Each slot of a stator needs insulation between the iron and the coils beside it. The drive runs from 220 V mains; the iron reaches about 110 °C.

The slot, measured from the motor's axis along its own centre line, opens 3 mm wide at 38.5. It widens under the tooth tips to 10.8 at 39.4, then along straight sides to 17.3 at 51.5, and ends in a shallow point at 53.8. Inner corners have a radius of 0.8. The stack is 50 long. At each end a moulded insulator covers the iron and leaves a rebate 2.1 deep, of the slot's own outline.

Coils are wound afterwards by a needle that enters through the mouth, in 1 mm wire. The copper starts 40.2 from the axis. Twelve slots a motor make 120,000 liners a year.

Polyester film insulates well at small thickness and keeps a crease, so the liner is one flat blank of 0.3 mm PET, laser cut and creased hot over a form. Thicker film would take room from the copper.

Five creases follow the slot: one at each side's root, one in the point of the yoke, and one at each tooth tip. All have the slot's 0.8 radius, so the film lies against the iron.

Beyond the last creases, a lip 2.8 wide runs under each tooth tip. It covers most of that 4 mm face yet leaves about 5 mm open between the lips for the needle.

The liner is 54 long. It stands 2 mm out of the stack at each end, inside the 2.1 rebates, so no bare edge of iron faces the wire where it turns out of the slot.

The model, in build123d:

```python
"""Slot liner."""

import math
from build123d import *

SLOTS = 12
STACK_L = 50
TOOTH_W, TOOTH_ROOT, TOOTH_NECK = 10, 52, 39.5  # root and neck: distances from the axis along the tooth
SHOE_EDGE, SLOT_MOUTH, SLOT_R = 37.6, 3, 0.8
LINER_T, LINER_LIP, LINER_OVER = 0.3, 2.8, 2  # the liners stand out of the stack, into rebates of the end insulators
LINER_L = STACK_L + 2 * LINER_OVER


def polar(r, angle):
    return r * math.cos(math.radians(angle)), r * math.sin(math.radians(angle))


def spun(point, angle):
    x, y = point
    return polar(math.hypot(x, y), math.degrees(math.atan2(y, x)) + angle)


def tan(angle):
    return math.tan(math.radians(angle))


HALF_SLOT = 180 / SLOTS
SHOE_HALF = SHOE_EDGE * tan(HALF_SLOT) - SLOT_MOUTH / 2 / math.cos(math.radians(HALF_SLOT))


def slot_wall(shoe):
    """The corners of a slot that lies on the x axis, from one shoe round the yoke to the other."""
    half = [spun(p, -HALF_SLOT) for p in (shoe, (TOOTH_NECK, TOOTH_W / 2), (TOOTH_ROOT, TOOTH_W / 2))]
    return [*half, (TOOTH_ROOT / math.cos(math.radians(HALF_SLOT)), 0), *[(x, -y) for x, y in reversed(half)]]


def liner_path():
    """The corners of the liner's outer face."""
    slope = math.atan2(SHOE_HALF - TOOTH_W / 2, SHOE_EDGE - TOOTH_NECK)
    return slot_wall((TOOTH_NECK + LINER_LIP * math.cos(slope), TOOTH_W / 2 + LINER_LIP * math.sin(slope)))


with BuildPart() as liner:
    with BuildSketch():
        with BuildLine():
            FilletPolyline(*liner_path(), radius=SLOT_R)
            offset(amount=LINER_T, side=Side.LEFT)
        make_face()
    extrude(amount=LINER_L)

result = liner.part
```
